- Turns a fast drive through 90° at 1:1 inside a robot's wrist; two identical gears make a pair, and there are two pairs.
- Datum: the point where the two shaft axes cross.
- Shaft: 20 mm, ending 19 mm from the datum, with a 6 x 6 x 20 mm key sunk 3.5 mm.
- Behind the gear, 44 mm from the datum, stands a bearing face that takes its thrust. A shim of about 1 mm goes between, to set the mesh.
- Torque 12 N m continuous and 30 N m peak, at up to about 2,400 rpm, both ways.
- Runs in oil. The gear must not creep on its shaft.
- 600 a year.

The peak sets the teeth. With module 2.5, 20 teeth and a 10 mm face, the mean radius is 21.5 mm, so 30 N m makes 1.4 kN at the tooth and roughly 190 MPa at its root. Case-hardened 16MnCr5 carries that in both directions and resists wear.

The blank is turned and the teeth are milled, both before hardening; then the seats are ground. The bore is 19.97 mm, a shrink fit that stops creep.

A lip with a 16 mm hole closes the front of the bore, and the shaft's end stops on it 19 mm from the datum. The 36 mm hub leaves 8 mm of steel round the bore. It ends at 43 mm, which leaves the millimetre for the shim, and passes about 0.36 kN of thrust to the bearing.

The bore has no keyway. At the small end of the teeth, one for this key would leave only about 0.8 mm of steel below the tooth gaps, where some 4 mm is needed, and the gear could crack there; the plain bore leaves about 4.6 mm. The shrink fit alone, 0.03 mm over 24 mm of length, holds about 150 N m at a friction of 0.1, five times the peak. The 6 x 6 x 20 mm key would stand 2.5 mm out of the shaft and keep the gear off it, so the shaft's designer is asked to leave it out; the shaft's keyway stays empty.

The part in build123d (millimetres):

```python
"""Small mitre gear."""

import math
from collections import namedtuple
from build123d import *

LEAD = 0.5
HUB_BORE = {20: 19.97, 24: 24, 35: 35, 40: 39.98, 60: 59.96, 110: 109.94}  # by shaft; the pinions slide onto their motors, the other gears are shrunk on
SHAFT = {4: (60, 47, 288), 5: (40, 28, 50), 6: (20, 0, 19)}  # diameter, bore, front end from the wrist centre
SHIM = 1
Mitre = namedtuple("Mitre", "module teeth face bore hub back end stop recess")
SMALL_MITRE = Mitre(2.5, 20, 10, 20, 36, 32, 44 - SHIM, SHAFT[6][2], 0)
CUT = Mode.SUBTRACT
SIDE_VIEW = Plane.XZ  # draws in x and z; its offsets run toward -y


def outline(points):
    """A closed wire through corners (u, v) or (u, v, radius)."""
    ends, edges = [], []
    for k, p in enumerate(points):
        here, r = Vector(p[0], p[1]), p[2] if len(p) > 2 else 0
        a, b = ((Vector(q[0], q[1]) - here).normalized() for q in (points[k - 1], points[(k + 1) % len(points)]))
        half = math.acos(max(-1, min(1, a.dot(b)))) / 2
        ends.append((here + a * (r / math.tan(half)), here + (a + b).normalized() * (r / math.sin(half) - r), here + b * (r / math.tan(half))) if r else (here,))
    for this, after in zip(ends, ends[1:] + ends[:1]):
        edges += [Edge.make_three_point_arc(*this)] if len(this) == 3 else []
        edges.append(Edge.make_line(this[-1], after[0]))
    return Wire(edges)


def broken(profile):
    """The corners (r, z) of a turned profile whose points are (diameter, z) or (diameter, z, chamfer)."""
    points, out = [Vector(p[0] / 2, p[1]) for p in profile], []
    for k, p in enumerate(profile):
        near = (points[k - 1], points[(k + 1) % len(points)])
        out += [points[k] + (q - points[k]).normalized() * p[2] for q in near] if len(p) > 2 and p[2] else [points[k]]
    return [(p.X, p.Y) for p in out]


def turn(profile, plane=Plane.XY, mode=Mode.ADD):
    revolve(plane * (SIDE_VIEW * Face(outline(broken(profile)))), Axis(plane.origin, plane.z_dir), mode=mode)


BACKLASH = 0.12
LIP_BORE = {20: 16, 40: 28, 60: 52}  # by shaft


def half_tooth(module, teeth, r):
    """Half the angle, in radians, that a 20 degree involute tooth spans at radius r."""
    pitch = module * teeth / 2
    inv = lambda at: math.tan(a := math.acos(min(1, pitch * math.cos(math.radians(20)) / at))) - a
    return (math.pi * module / 2 - BACKLASH) / (2 * pitch) + inv(pitch) - inv(r)


def mitre_point(mitre, height, share=1):
    """Diameter and z of a point so high above the pitch cone; share is 1 at the large end of the teeth."""
    pitch, lift = mitre.module * mitre.teeth / 2, height * mitre.module / math.sqrt(2)
    return 2 * (pitch + lift) * share, (pitch - lift) * share


def mitre_toe(mitre):
    return 1 - mitre.face / (mitre.module * mitre.teeth / math.sqrt(2))


def mitre_blank(mitre):
    """A mitre gear has the apex of its cone at the origin."""
    toe, heel, bore = mitre_point(mitre, 1, mitre_toe(mitre)), mitre_point(mitre, 1), HUB_BORE[mitre.bore]
    floor = mitre.recess or toe[1]
    recess = [(mitre.bore + 10, toe[1]), (mitre.bore + 10, floor)] if mitre.recess else []
    front = [*recess, (LIP_BORE[mitre.bore], floor), (LIP_BORE[mitre.bore], mitre.stop), (bore, mitre.stop)]
    return [(bore, mitre.end, LEAD), (mitre.hub, mitre.end, LEAD), (mitre.hub, mitre.back), (mitre.hub + 8, mitre.back), (heel[0], heel[1] + 2), heel, toe, *front]


def mitre_gap(mitre, share):
    """The corners of the tooth gap that lies half a pitch past +x."""
    spur, points = mitre.teeth * math.sqrt(2), []
    heights = (1.15, 0.75, 0.35, 0, -0.35, -0.7, -1.25)
    for s, height in [*[(-1, h) for h in heights], *[(1, h) for h in heights[::-1]]]:
        d, z = mitre_point(mitre, height, share)
        half = math.pi / mitre.teeth - math.sqrt(2) * half_tooth(mitre.module, spur, mitre.module * (spur / 2 + height))
        turned = math.pi / mitre.teeth + s * half
        points.append(Vector(d / 2 * math.cos(turned), d / 2 * math.sin(turned), z))
    return points


mitre = SMALL_MITRE

near, far = mitre_gap(mitre, 0.5), mitre_gap(mitre, 1.3)
level = lambda points, x: Wire.make_polygon([p * (x / p.X) for p in points])
gap = Solid.make_loft([level(near, near[6].X), level(far, far[0].X)], ruled=True)
with BuildPart() as gear:
    turn(mitre_blank(mitre))  # the bore is plain: a keyway would come within 0.8 mm of the tooth gaps
    with PolarLocations(0, mitre.teeth):
        add(gap, mode=CUT)

result = gear.part
```
